Design the pinion between a servo motor and the first gear of a robot's waist drive.

The gear has 82 teeth of module 3, 20° pressure angle and 30 mm width; its axis is 156 mm from the motor's. Measured from the shoulder on the motor shaft, the gear's teeth lie between 33 and 63 mm. The shaft is 35 mm in diameter and 63 mm long from that shoulder, which is 45 mm across. It has a 10 mm key standing 3 mm proud and an M10 thread in its end. The pinion goes in on its motor's shaft, through an 84 mm hole.

The motor gives up to 95 N m, in both directions, at up to about 3,000 rpm. The pair runs in gear oil. We build 1,000 drives a year, with one pinion in each.

The centre distance fixes the teeth: 2 × 156 / 3 − 82 = 22. The tip circle is then 72 mm and passes the 84 mm hole with 6 mm to spare all round.

At 95 N m the tooth force is 95 / 0.033 = 2.9 kN. With a form factor of 0.33 the root bends to 2,900 / (30 × 3 × 0.33) = 98 MPa, which is low. The flanks have the harder life, reversing at speed, so the pinion is hobbed from 16MnCr5, case-hardened and ground.

The teeth are 33 mm wide and overlap the gear by 1 mm at one end and 2 mm at the other, so small errors in height don't matter. A 54 mm hub fills the 31 mm up to the motor's shoulder. At 64 mm the whole piece stands 1 mm past the shaft's end, so an end washer clamps the pinion and not the shaft. Over the keyway about 8 mm of metal remain below the tooth roots.

CAD program (build123d, mm):

```python
"""Waist pinion. Its toothed end is z = 0, 1 mm past the shaft's end; z runs toward the motor, whose shaft shoulder is at z = 64."""

import math
from collections import namedtuple
from functools import cache
from build123d import *

LEAD = 1  # lead-in of bores and shaft ends
UP = (Align.CENTER, Align.CENTER, Align.MIN)


def prism(outline, z0, z1):
    return Solid.extrude(Pos(0, 0, z0) * outline, (0, 0, z1 - z0))


@cache
def spun(*corners):
    """A solid of revolution about z through corners (r, z) or (r, z, fillet)."""
    with BuildPart() as solid:
        with BuildSketch(Plane.XZ) as half:
            add(Face(Wire.make_polygon([c[:2] for c in corners])))
            for r, z, radius in (c for c in corners if len(c) == 3):
                fillet(half.vertices().sort_by_distance((r, z))[0], radius)
        revolve(axis=Axis.Z)
    return solid.part


def cut_holes(holes):
    tools = []
    for h in holes:
        r, wide = h.d / 2, (h.tap or h.d) / 2
        thread = [(r, -h.thread), (wide, -h.thread)] if h.tap else []
        mouth = [(wide, wide - h.sink / 2), (h.sink / 2 + 2, 2)] if h.sink else [(wide, 2)]
        tools.append(h.place * spun((0, -h.depth - 0.6 * r), (r, -h.depth), *thread, *mouth, (0, 2)))
    if tools:
        add(tools, mode=Mode.SUBTRACT)


Turned = namedtuple("Turned", "outer inner holes crown", defaults=((), (), 0))


def contour(steps, way=1):
    """Corners (r, z) along stepped diameters, each exposed edge chamfered; way is -1 for a bore."""
    corners, z = [], 0
    for k, (d, length, *_) in enumerate(steps):
        below, above = (min(LEAD, max(way * (d - steps[j][0]) / 2, 0)) if 0 <= j < len(steps) else LEAD for j in (k - 1, k + 1))
        corners += [(d / 2 - way * below, z), (d / 2, z + below), (d / 2, z + length - above), (d / 2 - way * above, z + length)]
        z += length
    return list(dict.fromkeys((round(r, 4), round(z, 4)) for r, z in corners))


def length_of(steps):
    return sum(step[1] for step in steps)


def turned(piece):
    outer, top = contour(piece.outer), length_of(piece.outer)
    if piece.crown:  # the upper edge of the largest diameter is rounded
        k = max(range(len(outer)), key=lambda i: outer[i])
        outer[k:k + 2] = [(outer[k][0], outer[k + 1][1], piece.crown)]
    with BuildPart() as part:
        add(spun(*outer, *(contour(piece.inner, -1)[::-1] if piece.inner else [(0, top), (0, 0)])))
        cut_holes(piece.holes)
    return part.part


Stage = namedtuple("Stage", "module pinion gear width seat spigot circle m hub bearing bearing_z")
WAIST_STAGE = Stage(3, 22, 82, 30, 154, 90, 112, 8, 130, (85, 110, 13), 189)
Motor = namedtuple("Motor", "side length flange spigot circle m shaft journal shoulder reach key end_m")
MAIN_MOTOR = Motor(180, 290, 18, 114.3, 200, 12, 35, 45, 20, 83, 10, 10)
KEY_PROUD = 3


def cut_keyway(motor, z0, z1):
    with Locations((motor.shaft / 4 + KEY_PROUD + 0.3, 0, z0)):
        Box(motor.shaft / 2, motor.key, z1 - z0, align=UP, mode=Mode.SUBTRACT)


BACKLASH = 0.04
WAIST_PINION = Turned([(WAIST_STAGE.module * (WAIST_STAGE.pinion + 2), 33), (54, 31)], [(MAIN_MOTOR.shaft, 64)])
blank = WAIST_PINION
module = WAIST_STAGE.module
teeth = WAIST_STAGE.pinion
motor = MAIN_MOTOR

pitch, angle = module * teeth / 2, math.radians(20)
base, root, tip = pitch * math.cos(angle), pitch - 1.25 * module, pitch + 1.1 * module
involute = lambda r: math.tan(math.acos(min(base / r, 1))) - math.acos(min(base / r, 1))
half_gap = lambda r: math.degrees((math.pi * module / 2 + BACKLASH) / (2 * pitch) - involute(pitch) + involute(r))
left, right = ([Vector(r, 0).rotate(Axis.Z, way * half_gap(r)) for r in (root + (tip - root) * k / 6 for k in range(7))] for way in (1, -1))
gap = Face(Wire([Edge.make_spline(right), Edge.make_three_point_arc(right[-1], (tip + 1, 0), left[-1]), Edge.make_spline(left[::-1]), Edge.make_line(left[0], right[0])]))
with BuildPart() as gear:
    add(turned(blank))
    with PolarLocations(0, teeth, 180 / teeth):
        add(prism(gap, -1, blank.outer[0][1] + 1), mode=Mode.SUBTRACT)
    if motor:
        cut_keyway(motor, 0, length_of(blank.outer))

result = gear.part
```
